Between the 400 V and the 230 V winding of a transformer lies a layer that keeps them apart. It goes over a finished primary measuring 48.4 x 77.3 mm across, between bobbin flanges 44.6 mm apart, and the secondary is wound tightly on top of it. The surface path from one winding to the other must be 8 mm: 4.1 mm of it runs along the primary's end margin and 3.6 mm along the secondary's. Up to 0.4 mm of thickness is free on each side; the coil may reach 130 C, and 30,000 coils are made a year.

The two margins give 7.7 mm of path, so the layer itself has to supply the last 0.3 mm. That settles its thickness, and it fits the 0.4 mm available.

It must also reach from flange to flange, the full 44.6 mm. If it stopped short, the path would cut across its edge and miss part of the margins.

I wind it from polyester film at the coil winder, straight over the primary. Several thin turns follow the rounded corners without folds, and a pinhole in one turn is covered by the next. A moulded sleeve couldn't be slipped over the bobbin's flanges, and at 0.3 mm it would be hard to fill. The turns must build up evenly, because the secondary's layers lie on them.

CAD program (build123d, mm):

```python
"""Barrier."""

from math import ceil
from build123d import *

CORE_W = 96
WINDOW_H = CORE_W / 2
CORE_PLAY = 0.4
YOKE_SEAT = 0.3  # the flanges are thinner inside the windows
BOBBIN_H = WINDOW_H - CORE_PLAY + 2 * YOKE_SEAT
FLANGE_T = 1.8
TUBE_W, TUBE_L, TUBE_R = 35.2, 63, 1.2
PRIMARY = {"turns": 700, "wire": 0.5, "volts": 400, "amps": 0.7}  # 11 layers; 1.4 T in the core
PRIMARY_OD = 0.566
INNER_MARGIN = 4.1
BARRIER_T = 0.3
BOW = 1.06  # the layers stand off the tube's flat sides
HEAD_SWELL, CORNER_SWELL = 1.08, 1.25  # they bulge further at the heads, where the leads cross, and round off at the corners
COIL_H = BOBBIN_H - 2 * FLANGE_T
PRIMARY_H = COIL_H - 2 * INNER_MARGIN
PRIMARY_BUILD = ceil(PRIMARY["turns"] / (PRIMARY_H // PRIMARY_OD)) * PRIMARY_OD * BOW
start = PRIMARY_BUILD
build = BARRIER_T
height = COIL_H

with BuildPart() as layer:
    with BuildSketch():
        for off, mode in (start + build, Mode.ADD), (start, Mode.SUBTRACT):
            RectangleRounded(TUBE_W + 2 * off, TUBE_L + 2 * off * HEAD_SWELL, TUBE_R + off * CORNER_SWELL, mode=mode)
    extrude(amount=height)

result = layer.part
```
